Precision plates that carry rope winches have to sit level on a frame of welded steel tube. This part is the seat between the two; each plate rests on two of them. We need 160 a year.

Datum: the middle of the seat's upper face.

- Below: a 60 mm square tube with 4 mm corner radii and a 2 mm wall, which has been pulled out of true by welding. Its face lies 6 mm under the datum. It has 8 mm holes under the middle and 50 mm to each side, along the tube.
- Above: the plate, held by two M6 screws 50 mm either side of the middle, and placed by a 6 mm dowel in the middle that must stay in the seat when the plate comes off.
- Load: up to 0.5 kN at one screw, pulling the plate away.
- All eight seats of a frame deck must end in one plane.

The tube can't be the seat: its face is warped and its 2 mm wall holds only two turns of M6. A plain block of S235, 130 x 30 mm, is welded on instead. It is of the same steel as the tube, and its 30 mm width leaves 11 mm of flat tube on each side for the weld.

It is sawn thicker than needed. After welding, the whole deck goes on a gantry machine, which faces all eight blocks to one plane and places their holes from one zero. That removes the weld's distortion, which machining beforehand couldn't.

The finished 6 mm give six turns of M6, ample for 0.5 kN. The dowel hole is 5.98 mm, so a 6 mm pin is pressed in and stays. All three holes go right through, into the tube's 8 mm holes, so taps and reamers run out freely.

The part in CadQuery (millimetres):

```python
"""Pad. A deck's eight pads are faced, and their holes placed, in one set-up after the deck is welded."""

import cadquery as cq

FIT = 0.02
PAD_L, PAD_W, PAD_T, PAD_PITCH, DOWEL = 130, 30, 6, 100, 6

result = (
    cq.Workplane("XY")
    .box(PAD_L, PAD_W, PAD_T)
    .translate((0, 0, -PAD_T / 2))
    .cut(
        cq.Workplane("XY")
        .rarray(PAD_PITCH, 1, 2, 1)
        .circle(6 / 2)
        .extrude(-PAD_T)
    )
    .cut(cq.Workplane("XY").circle((DOWEL - FIT) / 2).extrude(-PAD_T))
)
```
